Where four leads leave the top of a servo motor, this part keeps hose water away from the epoxy below. It lies on the rim of a neck that is 16.7 x 7.5 mm outside and 15.1 x 5.4 mm inside, under a cap whose ceiling ends up 2.4 mm above that rim and whose walls leave 16.9 x 7.7 mm. The epoxy fills the neck to 0.6 mm below the rim. The leads are 2.3 mm across, stand in one row at 4 mm pitch about the middle, and are threaded through before the cap snaps on; 30,000 motors a year need one each.

To seal, the piece must press on the rim, the ceiling and every lead at once, so it is a block of NBR rubber a little too thick and with holes a little too small. At 3 mm thick it is squeezed to 2.4 mm by the cap, or 20%. Its holes are 1.9 mm, so each 2.3 mm lead stretches them by about a fifth and is gripped all round.

With the epoxy 0.6 mm below the rim, though, the cap can't close that far. Rubber gives way but doesn't shrink: the block holds 348 mm³, while round the leads there are only 272 mm³ under the cap and 39 mm³ in the neck above the epoxy, and the cap's small openings don't make up the difference. So the epoxy's designer is asked to stop it at least 1.5 mm below the rim. That brings the room to about 370 mm³, and still leaves some 4 mm of epoxy over the terminals to which the leads are soldered. The grommet itself stays as it is.

The outline of 16.8 x 7.6 mm drops into the cap and covers the whole rim, which is 0.8 mm wide at the ends and 1 mm along the sides. Between the holes 2.1 mm of rubber remains, so they don't tear into each other as the leads are pushed through.

With one thickness and straight edges throughout, it looks fit to be die cut from sheet, but its 1.9 mm holes are narrower than the sheet is thick and would come out waisted and uneven, just where they must seal. So it is moulded, in a plain flat mould with four pins.

The model, in OpenSCAD:

```openscad
// Lead grommet.

$fn = 96;

LEAD_PITCH = 4;
CAP_WALL = 1;
CAP_TOP = 55;
GROMMET_W = 16.8;
GROMMET_L = 7.6;
GROMMET_T = 3;
GROMMET_HOLE = 1.9;
GROMMET_R = 0.6;
LEADS = 4;

// squeezed by a fifth between neck and cap, and stretched a fifth by each lead
// drawn free, under the cap's ceiling; z is the height over the motor's shaft axis, and the neck's rim lies at 51.6
// the neck must be free of epoxy for 1.5 below its rim, to take the rubber that the cap displaces
module lead_grommet() {
    translate([0, 0, CAP_TOP - CAP_WALL - GROMMET_T])
        linear_extrude(GROMMET_T)
            difference() {
                offset(r = GROMMET_R)
                    square([GROMMET_W - 2 * GROMMET_R, GROMMET_L - 2 * GROMMET_R], center = true);
                for (i = [0 : LEADS - 1])
                    translate([(i - (LEADS - 1) / 2) * LEAD_PITCH, 0])
                        circle(d = GROMMET_HOLE);
            }
}

lead_grommet();
```
